The pointer of a sauna gauge is a 0.2 mm aluminium blade with a 2.65 mm eye. It needs a small piece to fix it to its spindle and to cover the centre. Measure forward from the step on the spindle where this piece comes to rest.

- Spindle tip: 1.02 mm diameter, 1.2 mm long. The joint is made once, by pushing, and must not slip.
- Bearing: its floor is 0.1 mm behind the step and takes thrust from this piece. Around it is a recess 2.3 mm across, in a 4.2 mm head that ends at 1.1 mm.
- Pointer: lies from 1.7 to 1.9 mm and must be fixed before the spindle is fitted.
- Glass: at 3.6 mm. The spindle can float 0.1 mm towards it, and a push on the gauge's back can add about 1 mm; the two must never touch.
- Black in front, light, and unaffected by steam at 100 °C.
- Quantity: 30,000 a year.

The pointer has to be gripped on both faces, so I clamp it between a cap and a staked ring. That calls for a ductile metal: C260 brass, cold headed, with its socket drilled and reamed, then painted black.

A 1.8 mm pipe reaches into the bearing's recess with 0.25 mm all round, and its end takes the thrust. The 1.0 mm socket grips the spindle's tip by 0.02 mm.

A 2.55 mm spigot passes through the pointer's eye. The metal behind the pointer is staked out to a 3 mm ring, 0.25 mm thick, too wide to go back through. The ring starts 1.45 mm from the pipe's end, beyond the spindle's tip, so staking does not disturb the press fit.

The cap is 5.2 mm across and 0.6 mm thick, with a rounded edge. It ends at 2.5 mm, 1.1 mm from the glass. Float and push together use up all of that, so whether they touch is to be tested.

The part in CadQuery (millimetres):

```python
"""Hub. The pipe's end is z = 0. The spigot's shoulder is staked out under the pointer."""

import cadquery as cq

HEAD_R = 0.2
POINTER_T = 0.2
HUB_D, CAP_T = 5.2, 0.6
SPIGOT_D = 2.55
STAKE_D, STAKE_H = 3, 0.25  # staked round the pipe, beyond the end of the press fit
PIPE_D, PIPE_L = 1.8, 1.7
SOCKET_D, SOCKET_L = 1, 1.8
staked = True

proud = STAKE_H * (STAKE_D**2 - PIPE_D**2) / (SPIGOT_D**2 - PIPE_D**2)
ring_d, ring_h = (STAKE_D, STAKE_H) if staked else (SPIGOT_D, proud)

cap = (
    cq.Workplane("XY", origin=(0, 0, PIPE_L + POINTER_T))
    .circle(HUB_D / 2)
    .extrude(CAP_T)
    .faces(">Z")
    .edges()
    .fillet(HEAD_R)
)
spigot = cq.Workplane("XY", origin=(0, 0, PIPE_L)).circle(SPIGOT_D / 2).extrude(POINTER_T)
ring = cq.Workplane("XY", origin=(0, 0, PIPE_L - ring_h)).circle(ring_d / 2).extrude(ring_h)
pipe = cq.Workplane("XY").circle(PIPE_D / 2).extrude(PIPE_L)

hub = (
    cap.union(spigot)
    .union(ring)
    .union(pipe)
    .faces("<Z")
    .workplane(origin=(0, 0, 0))
    .hole(SOCKET_D, SOCKET_L)
)

result = hub
```
